This ring joins a robot's last torque sensor to its tool flange and carries two fittings; 1,000 a year. Depths run from its wrist-side face, angles anticlockwise seen from the wrist.

- Sensor: Ø70.85, seated at depth 6.5; eight M3 × 12 screws through its 6 mm on Ø64 (from 22.5°, every 45°), a 3 mm dowel at −11.25°. It flexes inside radius 29.
- Tool flange: Ø88, at depth 21, Ø57.95 pilot, six M3 on Ø77, 5.5 engaged, a 3 mm dowel at 170°. Seal this joint.
- Tool socket at 0°: Ø8 body at depth 11.5; 20 mm square plate centred at 10.5, with M2 × 6 screws on a 14.5 square.
- Push button at −45°: M8 × 1, depth 13.5, 12 mm head.
- Wrist: its lip seal rubs on the wrist-side face, out to about radius 41.

Leads loop inside. It carries 36 N m and 98 N, and is splashed.

Two machined joints and two side fittings meet in 21 mm of height. I turn the ring from 6061, Ø88 outside, then mill and drill it.

The sensor sits in a Ø71 seat. The bore below is 58 mm with a broken edge, so the sensor bears only outside its flexing part, and the flange's pilot fits the same bore. A groove 2 mm wide and 1.15 mm deep squeezes a 1.5 mm O-ring by 23%.

The flange's screws would suit an even 60° pitch, but one at 320° would run into the button's thread. I move it to 340°.

Each fitting gets a milled flat, 42 mm from the axis for the socket and 43.2 for the button. The socket's upper M2 holes come close to the sensor's seat: drilled only 0.8 mm past the thread, they leave about 0.8 mm of wall. Between the sensor's dowel hole and the socket's hole the wall is thinner still, about 0.7 mm.

CAD program (FreeCAD, mm):

```python
"""Collar. Its wrist-side face lies at Z = -65.5, and depths run from there toward -Z."""

import FreeCAD as App
import Part
from FreeCAD import Vector
from math import cos, dist, radians, sin, tan

J6_SEAM = 65
SEAM_GAP = 1
LEAD_IN, EDGE = 0.5, 0.3
PITCH = {2: 0.4, 3: 0.5}
DOWEL = 3
DOWEL_DEPTH = 4

# The joint's module. Its Z runs toward the output
CIRCLE = 64  # the screws in the rim of the torque ring
SCREW = 3
COUNT = 8
SENSOR_D = 71
FACE_Z = 36
SUNK = 29  # the seam lies here on the module's Z
OPENING = 58  # in the link's shoulder
SHOULDER_W = 7

X = Vector(1, 0, 0)
Z = Vector(0, 0, 1)


def polar(r, angle, z=0.0):
    return Vector(r * cos(radians(angle)), r * sin(radians(angle)), z)


def bolt_angles():
    return [360 / COUNT * (k + 0.5) for k in range(COUNT)]


def dowel_angle():
    return 90 / COUNT


def chamfered(corners):
    """A section's corners (r, z); a third number breaks that corner."""
    points = []
    for before, (r, z, *size), after in zip(corners[-1:] + corners[:-1], corners, corners[1:] + corners[:1]):
        steps = [(size[0] / dist((r, z), p[:2]), p) for p in (before, after)] if size else [(0, before)]
        points += [(round(r + (p[0] - r) * t, 4), round(z + (p[1] - z) * t, 4)) for t, p in steps]
    return points


def turn(corners):
    """Revolves a section about Z."""
    points = [Vector(r, 0, z) for r, z in chamfered(corners)]
    return Part.Face(Part.makePolygon(points + points[:1])).revolve(Vector(), Z, 360)


def tube(bore, d, z0, z1):
    return [(bore / 2, z0), (d / 2, z0), (d / 2, z1), (bore / 2, z1)]


def drill(mouth, way, d, depth, kind="plain"):
    """The cutter of a drilled hole. kind: plain goes through; blind tap and blind ream end in the drill's point."""
    r = d / 2
    outline = [(0, -0.5), (r, -0.5)]
    if kind == "blind tap":
        core, drilled = r - PITCH[d] / 2, depth + 2 * PITCH[d]
        outline += [(r, depth), (core, depth), (core, drilled), (0, drilled + core * tan(radians(20)))]
    elif kind == "blind ream":
        drilled = depth + 1
        outline += [(r, drilled), (0, drilled + r * tan(radians(20)))]
    else:
        outline += [(r, depth), (0, depth)]
    cutter = turn(outline)
    cutter.Placement = App.Placement(mouth, App.Rotation(Z, way))
    return cutter


def circle_of(r, angles, d, z, way, depth, kind):
    """Holes on a circle, from z along way."""
    return [drill(polar(r, a, z), way, d, depth, kind) for a in angles]


def corners_of(width, height, x=0, y=0):
    return [(x + i * width / 2, y + j * height / 2) for i, j in ((1, 1), (-1, 1), (-1, -1), (1, -1))]


COLLAR_D = 88
COLLAR_END = -86.5
COLLAR_FLOOR = -J6_SEAM - (FACE_Z - SUNK)
FLANGE_CIRCLE = 77
FLANGE_ANGLES = (20, 80, 140, 200, 260, 340)
FLANGE_SCREW = 3
FLANGE_DOWEL_ANGLE = 170  # a dowel clocks the flange on the collar
BUTTON_ANGLE = -45
BUTTON_Z = -79
BUTTON_FLAT = 43.2
FLAT_END = -71
FITTING_THREAD = 8  # M8 is the button's fine thread
SOCKET_ANGLE = 0
SOCKET_FLAT = 42
SOCKET_SCREW = 2
SOCKET_SCREW_LENGTH = 6
SOCKET_Z, SOCKET_DROP = -77, 1  # the socket lies so far under its plate's middle, to clear the torque ring's seat
SOCKET_SCREWS = corners_of(14.5, 14.5, 0, SOCKET_DROP)
CORD, RING_BORE, RING_GROOVE_W, RING_GROOVE_DEPTH = 1.5, 63, 2, 1.15  # the O-ring between collar and flange
RING_R = (RING_BORE + CORD) / 2


def collar_section():
    r, top, seat, bore = COLLAR_D / 2, -J6_SEAM - SEAM_GAP / 2, SENSOR_D / 2, OPENING / 2
    return [(bore, COLLAR_END, LEAD_IN), (r, COLLAR_END, LEAD_IN), (r, top, EDGE),
            (seat, top, LEAD_IN), (seat, COLLAR_FLOOR), (bore, COLLAR_FLOOR, EDGE)]


def collar_holes():
    """From the top, from below and from the side."""
    top = circle_of(CIRCLE / 2, bolt_angles(), SCREW, COLLAR_FLOOR, -Z, SHOULDER_W + 2 * PITCH[SCREW], "blind tap")
    top += circle_of(CIRCLE / 2, [-dowel_angle()], DOWEL, COLLAR_FLOOR, -Z, DOWEL_DEPTH, "blind ream")

    below = circle_of(FLANGE_CIRCLE / 2, FLANGE_ANGLES, FLANGE_SCREW, COLLAR_END, Z, 7, "blind tap")
    below += circle_of(FLANGE_CIRCLE / 2, [FLANGE_DOWEL_ANGLE], DOWEL, COLLAR_END, Z, DOWEL_DEPTH, "blind ream")

    socket = polar(SOCKET_FLAT, SOCKET_ANGLE, SOCKET_Z)
    across, inward = polar(1, SOCKET_ANGLE + 90), polar(-1, SOCKET_ANGLE)
    side = [drill(polar(BUTTON_FLAT, BUTTON_ANGLE, BUTTON_Z), polar(-1, BUTTON_ANGLE), FITTING_THREAD, BUTTON_FLAT - OPENING / 2 + 1),
            drill(socket, inward, FITTING_THREAD + 0.1, SOCKET_FLAT - OPENING / 2 + 1)]
    side += [drill(socket + across * x + Z * y, inward, SOCKET_SCREW, SOCKET_SCREW_LENGTH - 0.7, "blind tap") for x, y in SOCKET_SCREWS]
    return top + below + side


def collar_flats():
    """Angle, distance from the axis, and where each ends."""
    return (BUTTON_ANGLE, BUTTON_FLAT, FLAT_END), (SOCKET_ANGLE, SOCKET_FLAT, -J6_SEAM)


def make_collar():
    collar = turn(collar_section())
    collar = collar.cut(turn(tube(2 * RING_R - RING_GROOVE_W, 2 * RING_R + RING_GROOVE_W, COLLAR_END, COLLAR_END + RING_GROOVE_DEPTH)))
    for angle, flat, end in collar_flats():
        box = Part.makeBox(4, 30, 30, Vector(flat, -15, end - 30))
        box.rotate(Vector(), Z, angle)
        collar = collar.cut(box)
    return collar.cut(collar_holes()).removeSplitter()


result = make_collar()
Part.show(result)
```
